- Passes a rotor blade's outward pull from a thrust bearing to the inner ring of a ball bearing, inside a blade grip.
- Both bearings sit on a 10 mm spindle and leave 3 mm between them.
- Thrust bearing: 10 x 24 x 9, its washer facing the gap; the balls run on a circle of about 17 mm.
- Ball bearing: 10 x 26 x 8, inner ring 15.1 mm outside. Its outer ring turns with the grip and must carry none of the pull.
- The grip's bore round the gap is 24.5 mm. It rocks with every turn of the rotor, while this piece stays with the spindle.
- Pull: 5.2 kN at 1,300 rpm, from blade and grip.
- Greased, behind bearing seals. 400 a year.

The two faces need different diameters. The thrust washer is thin and its balls press at 17 mm, so it needs backing beyond that: a 20 mm flange, 2.4 mm thick. The ball bearing may be touched only on its inner ring, so the other end steps down to 15 mm for the last 0.6 mm. That step keeps the flange off the outer ring, which moves against it.

The 15 mm face has 97 mm² round the 10.1 mm bore, so 5.2 kN presses with 54 MPa. I turn it from 42CrMo4 bar and part it off; steel keeps the washer flat under the balls.

The flange clears the grip's bore by 2.25 mm all round.

The part in build123d (millimetres):

```python
"""Bearing spacer. It backs the thrust bearing's shaft washer, and takes the blade's pull to the outer bearing's inner ring."""

import math
from build123d import *

GRIP_BEARINGS = (26, 68)
THRUST_R = 56


def sin(a):
    return math.sin(math.radians(a))


def cos(a):
    return math.cos(math.radians(a))


def outline(points):
    """A face in XY through corners (x, y) or (x, y, radius)."""
    if sum(a[0] * b[1] - b[0] * a[1] for a, b in zip(points, points[1:] + points[:1])) < 0:
        points = points[::-1]
    runs = []
    for a, b, c in zip(points[-1:] + points[:-1], points, points[1:] + points[:1]):
        p, r = Vector(*b[:2]), b[2] if len(b) > 2 else 0
        u, v = (Vector(*a[:2]) - p).normalized(), (Vector(*c[:2]) - p).normalized()
        half = u.get_angle(v) / 2
        t = r * cos(half) / sin(half)
        runs.append((p + u * t, p + (u + v).normalized() * (r / sin(half) - r) if r else None, p + v * t))
    edges = []
    for (a, m, b), (c, _, _) in zip(runs, runs[1:] + runs[:1]):
        edges += [Edge.make_three_point_arc(a, m, b)] if m is not None else []
        edges += [Edge.make_line(b, c)] if (c - b).length > 1e-6 else []
    return Face(Wire(edges))


def turned(points):
    """The half section (radius, z) of a round piece, ready to revolve about Z."""
    return Plane.XZ * outline(points)


length = GRIP_BEARINGS[1] - THRUST_R - 9
with BuildPart() as spacer:
    revolve(turned([(5.05, 0), (10, 0), (10, length - 0.6), (7.5, length - 0.6), (7.5, length), (5.05, length)]))

result = spacer.part
```
